- Every force on a robot's tool passes through this part, where strain gauges read it in six directions. A 50 N push must show, and 108 N m about any axis must do no harm.
- z = 0 is the middle of the last wrist seam, z outward; sizes in mm.
- Wrist: a 79 mm spigot, z = −4 to 4.5, with eight radial M3 countersunk screws at z = 0. A 9 wide rubber band covers them and needs a stop on its outer side. Its inner edge runs on a slide ring in the wrist's housing, at z = −4.5, which this part must not touch.
- Tool flange: flat seat at z = 38 with a 20 mm pilot bore; on a 41 circle, four M4 screws and two 4 mm dowels. Its cup is 85 across inside up to z = 11.5, then 80, and must stay clear but sealed.
- Inside: a circuit board on four M3 posts, also on the 41 circle, and leads from a socket in the tool flange at −y, z = 20, whose 8 mm body reaches in to 36 mm from the axis.
- The gauges need one flat face.
- 4,000 a year.

Gauges need a place where strain gathers, so hub and sleeve are joined by four spokes only. Four curved windows, 9.6 mm wide, leave them 5 mm across at the narrowest in a floor 5 mm thick. The floor's inner face, at z = 31, is flat for the gauge foil.

If 108 N m tips the hub, two spokes carry 108 / 0.0626 = 1.7 kN each. Taken at the narrowest width, they bend with 1700 × 4.8 / 20.8 = 390 MPa. That calls for 7075-T6, which yields near 500.

The hub is 7 mm thick and stands 2 mm above the spokes, so the tool flange touches nothing else. The sleeve keeps 0.5 mm from the flange's cup, and an O-ring groove at z = 8.5 seals the gap. A shoulder 1.2 mm wide stops the rubber band.

The body is turned from bar and the windows milled. A 10 mm hole in the sleeve passes the socket's body, 1 mm clear all round, and its leads.

CAD program (CadQuery, mm):

```python
"""Force sensor body. All tool loads pass from its hub to its sleeve through four gauged spokes."""

import math
import cadquery as cq

LEAD_IN = 0.5
SLIP = 0.015
CLEARANCE = {3: 3.4, 4: 4.5}
BAND_T = 1.8
BAND_PROUD = 0.3
RADIAL_SCREWS = 8
SINK_D = 6.72
RADIAL_SUNK = 0.2
CORD = 1.5
R, BAND, PILOT_R = 45, 9, 39.5
BAND_R = R + BAND_PROUD - BAND_T
TOOL_WALL = 2.5
TOOL_FLOOR = 38
SOCKET_Z = 20
SOCKET_WINDOW = 10
SPOKE0, SPOKE1, SLEEVE_BORE, SLEEVE_R, SENSOR_HUB_R, SENSOR_PILOT = 31, 36, 36.5, 39.5, 25.5, 20
WINDOW_R, WINDOW_W, WINDOW_ARC, SENSOR_SCREW_R, SENSOR_PHASE = 31.3, 9.6, 63, 20.5, 22.5
SENSOR_DOWEL = 4
SLEEVE_SEAL_Z = 8.5
BAND_SHOULDER, SLEEVE_STEP, SENSOR_GAP = 1.2, 11, 0.5  # the gap parts the tool flange from the sensor's sleeve all round


def polar(radius, degrees):
    return radius * math.cos(math.radians(degrees)), radius * math.sin(math.radians(degrees))


def circle_of(radius, count, phase=0):
    return [polar(radius, phase + 360 * k / count) for k in range(count)]


def turned(points):
    """A solid turned about z from a profile through (radius, z)."""
    return cq.Workplane("XZ").polyline(points).close().revolve(360, (0, 0), (0, 1))


def drill(points, z, d, depth):
    """Holes upward along z."""
    return cq.Workplane("XY", origin=(0, 0, z)).pushPoints(points).circle(d / 2).extrude(depth)


def radial_places(radius):
    """Where a wrist seam's screws stand, z pointing outward."""
    return [
        cq.Location((0, 0, 0), (0, 0, 1), 360 / RADIAL_SCREWS * (k + 0.5)) * cq.Location((radius, 0, 0), (0, 1, 0), 90)
        for k in range(RADIAL_SCREWS)
    ]


def sleeve_groove():
    """Root radius and walls of the groove for the O-ring that shuts the gap round the sensor."""
    return R - TOOL_WALL - 0.8 * CORD, SLEEVE_SEAL_Z - 1, SLEEVE_SEAL_Z + 1


def sensor_dowels():
    """They carry the last joint's torque into the tool flange."""
    return circle_of(SENSOR_SCREW_R, 2)


def sensor_body_profile():
    """Its shoulder presses the band on the slide ring and keeps it off the tool flange."""
    back, end = BAND / 2, 0.2 - BAND / 2
    collar = [(PILOT_R, back), (PILOT_R, end + LEAD_IN), (PILOT_R + LEAD_IN, end), (BAND_R, end), (BAND_R, back)]
    pilot, land, (root, g0, g1) = SENSOR_PILOT / 2 - SLIP, R - TOOL_WALL - SENSOR_GAP, sleeve_groove()
    return [(SLEEVE_BORE, back), *collar, (R, back), (R, back + BAND_SHOULDER), (land, back + BAND_SHOULDER),
            (land, g0), (root, g0), (root, g1), (land, g1), (land, SLEEVE_STEP), (SLEEVE_R, SLEEVE_STEP),
            (SLEEVE_R, SPOKE1 - LEAD_IN), (SLEEVE_R - LEAD_IN, SPOKE1), (SENSOR_HUB_R, SPOKE1), (SENSOR_HUB_R, TOOL_FLOOR),
            (pilot, TOOL_FLOOR), (pilot, TOOL_FLOOR + 1.5), (pilot - LEAD_IN, TOOL_FLOOR + 2), (6, TOOL_FLOOR + 2), (6, SPOKE0), (SLEEVE_BORE, SPOKE0)]


def tool_posts():
    return circle_of(SENSOR_SCREW_R, 4, SENSOR_PHASE + 45)


def spoke_window(middle):
    """An arc-shaped slot with round ends, between two spokes."""
    half = WINDOW_W / 2
    a0, a1 = middle - WINDOW_ARC / 2, middle + WINDOW_ARC / 2
    inner, outer = WINDOW_R - half, WINDOW_R + half

    def tip(angle, way):
        (x, y), (dx, dy) = polar(WINDOW_R, angle), polar(half, angle + way * 90)
        return x + dx, y + dy

    return (
        cq.Workplane("XY", origin=(0, 0, SPOKE0))
        .moveTo(*polar(outer, a0))
        .threePointArc(polar(outer, middle), polar(outer, a1))
        .threePointArc(tip(a1, 1), polar(inner, a1))
        .threePointArc(polar(inner, middle), polar(inner, a0))
        .threePointArc(tip(a0, -1), polar(outer, a0))
        .close()
        .extrude(SPOKE1 - SPOKE0)
    )


part = turned(sensor_body_profile())
for middle in range(45, 360, 90):
    part = part.cut(spoke_window(middle))

# the countersunk radial holes
r, sink = CLEARANCE[3] / 2, SINK_D / 2
hole = turned([(0, 1), (sink + 1, 1), (r, r - sink), (r, -5), (0, -5)]).val()
for place in radial_places(BAND_R - RADIAL_SUNK):
    part = part.cut(cq.Workplane(obj=hole.moved(place)))

part = (
    part
    .cut(drill(circle_of(SENSOR_SCREW_R, 4, SENSOR_PHASE), SPOKE0, CLEARANCE[4], TOOL_FLOOR - SPOKE0))
    .cut(drill(sensor_dowels(), SPOKE0, SENSOR_DOWEL + 2 * SLIP, TOOL_FLOOR - SPOKE0))
    .cut(drill(tool_posts(), SPOKE0, 3, TOOL_FLOOR - SPOKE0))
    .cut(cq.Workplane("XZ", origin=(0, -SLEEVE_R, SOCKET_Z)).circle(SOCKET_WINDOW / 2).extrude(6, both=True))
)

result = part
```
